Fixed centre of a small outer-rotor motor. Heights are from the mounting face, angles from the key flat.

- Mount: four M1.6 screws from below, 18 mm circle, at 45°, 135°, 225° and 315°, going in 2.4 to 3.2 mm.
- Bearings, 11 mm outside: the lower spans 1.4 to 5.4 and stays put; the upper spans 8 to 12 and must slide. A 9 x 10.8 mm wave washer fills 7.7 to 8.
- Circuit board: underside at 2.6, 0.8 thick, bore 13.8, bare tracks beneath at radii 10.7 to 12.9, a 2 mm hole over each mounting screw for its tip.
- Wound core: iron from 5.6 to 10.15, bore 12.8; winding and its insulators from 4 to 11.75, bore 14. Board and core both have a key flat 6.15 from the axis.
- Four pins, soldered from below: radius 10.95, at ±15° and ±75°.
- Cable root under the board at 90°: 12.1 wide with its resin, from radius 11.7 outward.
- A turning ceiling at 12.3.
- Loads: 100 N of push downward, 15 mm off the axis, which makes 1.5 N·m of tilt; 25 N of pull upward.
- 100,000 a year.

Nearly everything here is round and must share one axis, so I turn it from 6061-T6 bar, with tube and upper bearing seat cut in one chucking and the lower seat bored true to them, then mill the foot.

The foot is 28 mm across and 2.6 mm thick, which sets the board's height and gives the M1.6 threads their length. A 13.7 mm step centres the board and ends at 5.6 mm as the core's shoulder. The 12.7 mm tube above leaves 0.1 mm for adhesive. One flat, 6.1 mm from the axis, keys both.

Between the seats stands a 2.3 mm web with a 9 mm bore. It touches only the lower outer ring and the washer, and takes the pull through the one and the push through the other. The lower seat is 11.02 mm for bonding, the upper 11.008 mm for sliding. Round the upper seat the tube wall is 0.85 mm, and 0.6 mm at the flat.

A trough 0.3 mm deep keeps metal off the tracks. A 13 mm wide cut-out frees the cable's root and the pin at 75°, and 3.5 mm windows let the iron reach the other three.

CAD program (FreeCAD, mm):

```python
"""Stator carrier."""

from math import cos, radians, sin
import FreeCAD as App
import Part
from FreeCAD import Vector

CUP_H = 12
POCKET_DEEP = 3.2
FLOOR_T = 1.5
NOSE_H = 0.3
SHAFT_Z, CHAMFER = 0.3, 0.2
BEARING_D, BEARING_W = 11, 4  # 694ZZ to ISO 15
GLUE_PLAY = 0.02
SLIDE_PLAY = 0.008  # upper outer ring in H7, lower inner ring on g5
GROOVE_FROM = 0.5
CLIP_T = 0.4
WAVE_FITTED = 0.3
SHIM_T = 0.2
SHEETS = 13
SHEET_T = 0.35
CORE_PLAY = 0.1
TEETH = 12
FIRST_TOOTH = -75  # it carries the star point; from it on, two teeth are wound right and two left in turn
PHASE_TEETH = {"U": (2, 7, 8, 13), "V": (3, 4, 9, 10), "W": (5, 6, 11, 12)}  # each wire starts at its first tooth's terminal
COIL_TO = 10.3
COIL_THICK = 1
PLATE_T = 0.6
POST_T = 1.3
HEAD_ROOM = 0.55  # between the winding and the turning cup
FOOT_D, FOOT_T, FOOT_BEVEL = 28, 2.6, 1.8
STEP_D, TUBE_D, FLAT_X, WEB_BORE = 13.8, 12.8, 6.15, 9
FOOT_PCD, FOOT_THREAD, FOOT_MOUTH = 18, 1.6, 1.9  # ISO M1.6, for the mounting screws, which go in 2.4 to 3.2
TROUGH_R, TROUGH_W, TROUGH_DEEP = 11.8, 2.5, 0.3  # keeps the metal off the board's tracks
EXIT_W, EXIT_FROM, EXIT_R, WINDOW_D = 13, 8.6, 2.5, 3.5  # room for the cable's root, and for soldering the terminals
BOARD_T = 0.8
RIM_GAP = 1.6
BOARD_TOP = FOOT_T + BOARD_T
CUP_Z = BOARD_TOP + RIM_GAP
CEILING = CUP_H - POCKET_DEEP - FLOOR_T
NOSE_Z = CEILING - NOSE_H
CORE_H = SHEETS * SHEET_T
INSULATOR_H = PLATE_T + COIL_THICK
CORE_Z = CUP_Z + CEILING - HEAD_ROOM - INSULATOR_H - CORE_H
CLIP_Z = SHAFT_Z + GROOVE_FROM
LOWER_Z = CLIP_Z + CLIP_T + SHIM_T
UPPER_Z = CUP_Z + NOSE_Z - BEARING_W
WEB_FROM, WEB_TO = LOWER_Z + BEARING_W, UPPER_Z - WAVE_FITTED
CARRIER_H = CUP_Z + CEILING - HEAD_ROOM


def polar(radius, angle):
    return Vector(radius * cos(radians(angle)), radius * sin(radians(angle)), 0)


FOOT_HOLES = [polar(FOOT_PCD / 2, angle) for angle in range(45, 360, 90)]
TOOTH_PITCH, POST_R = 360 // TEETH, COIL_TO + POST_T / 2
TERMINALS = {phase: FIRST_TOOTH + TOOTH_PITCH * teeth[0] for phase, teeth in PHASE_TEETH.items()} | {"STAR": FIRST_TOOTH}
PINS = {net: polar(POST_R, angle) for net, angle in TERMINALS.items()}

foot_r = FOOT_D / 2
step_r = (STEP_D - CORE_PLAY) / 2
tube_r = (TUBE_D - CORE_PLAY) / 2
lower_r = (BEARING_D + GLUE_PLAY) / 2
upper_r = (BEARING_D + SLIDE_PLAY) / 2
profile = [
    (foot_r - FOOT_BEVEL, 0),
    (foot_r, FOOT_BEVEL),
    (foot_r, FOOT_T),
    (step_r, FOOT_T),
    (step_r, CORE_Z),
    (tube_r, CORE_Z),
    (tube_r, CARRIER_H - CHAMFER),
    (tube_r - CHAMFER, CARRIER_H),
    # bearing seats on both sides of a web
    (upper_r + CHAMFER, CARRIER_H),
    (upper_r, CARRIER_H - CHAMFER),
    (upper_r, WEB_TO),
    (WEB_BORE / 2, WEB_TO),
    (WEB_BORE / 2, WEB_FROM),
    (lower_r, WEB_FROM),
    (lower_r, CHAMFER),
    (lower_r + CHAMFER, 0),
]
outline = Part.makePolygon([Vector(r, 0, z) for r, z in profile + profile[:1]])
carrier = Part.Face(outline).revolve(Vector(0, 0, 0), Vector(0, 0, 1), 360)

# flat, trough, cable exit, soldering windows and threads
flat = Part.makeBox(TUBE_D, TUBE_D, CARRIER_H, Vector(FLAT_X - CORE_PLAY / 2, -TUBE_D / 2, FOOT_T))
trough_base = Vector(0, 0, FOOT_T - TROUGH_DEEP)
trough = Part.makeCylinder(TROUGH_R + TROUGH_W / 2, TROUGH_DEEP, trough_base).cut(
    Part.makeCylinder(TROUGH_R - TROUGH_W / 2, TROUGH_DEEP, trough_base)
)
cable_exit = Part.makeBox(EXIT_W, EXIT_W, FOOT_T, Vector(-EXIT_W / 2, EXIT_FROM, 0))
upright = [edge for edge in cable_exit.Edges if edge.BoundBox.ZLength > FOOT_T / 2]
cable_exit = cable_exit.makeFillet(EXIT_R, upright)
carrier = carrier.cut(flat).cut(trough).cut(cable_exit)
for pin in PINS.values():
    carrier = carrier.cut(Part.makeCylinder(WINDOW_D / 2, FOOT_T, pin))
for spot in FOOT_HOLES:
    carrier = carrier.cut(Part.makeCylinder(FOOT_THREAD / 2, FOOT_T, spot))
    carrier = carrier.cut(Part.makeCone(FOOT_MOUTH / 2, 0, FOOT_MOUTH / 2, spot))

result = carrier.removeSplitter()
Part.show(result)
```
